The front caster of a robot vacuum swivels on this stem, and the owner pulls both out by hand to clear hair. Taking the underside of the caster fork's plate as zero, the fork has a 4.17 mm hole up to 8.25 mm; above it the chassis has a bore that narrows to 4.1 mm, and two sprung plastic fingers that close to 3.3 mm between 23.1 and 24.3 mm, and slope back to the bore below and above that. The fork's top carries the weight, but a threshold can push back with 38 N at the roller's axle, 11.5 mm below zero, on floors that may be damp; 100,000 a year.

A plain headed pin does all of this. Its 6.5 mm head, 1.2 mm thick, holds up the fork, and its 3.97 mm shank turns freely in both bores.

For the snap, a groove 1.9 mm wide and 3.2 mm across starts 22.7 mm from the head. The fingers drop into it, and a firm pull spreads them again. The shank goes on to 26.5 mm, with a chamfered end that opens the fingers on the way in.

The worst bending is at the mouth of the chassis bore, about 20 mm above the roller's axle: 38 × 20 / 6.1 = 125 MPa, which 304 stainless steel bears. Stainless also needs no plating that would wear off in the bore or rust near a wet floor. Heading the wire and rolling the groove makes the pin without cutting chips.

The model, in CadQuery:

```python
"""Caster stem."""

import cadquery as cq

END_CHAMFER = 0.3
STEM_D, STEM_L, STEM_HEAD, GROOVE_Z, GROOVE_D, GROOVE_W = 3.97, 26.5, (6.5, 1.2), 22.7, 3.2, 1.9  # two fingers snap into the groove; the caster pulls out for cleaning

stem = cq.Workplane("XY").circle(STEM_D / 2).extrude(STEM_L).faces(">Z").edges().chamfer(END_CHAMFER)
head = cq.Workplane("XY").circle(STEM_HEAD[0] / 2).extrude(-STEM_HEAD[1]).faces("<Z").edges().chamfer(END_CHAMFER)
groove = cq.Workplane("XY").workplane(offset=GROOVE_Z).circle(6 / 2).circle(GROOVE_D / 2).extrude(GROOVE_W)

result = stem.union(head).cut(groove)
```
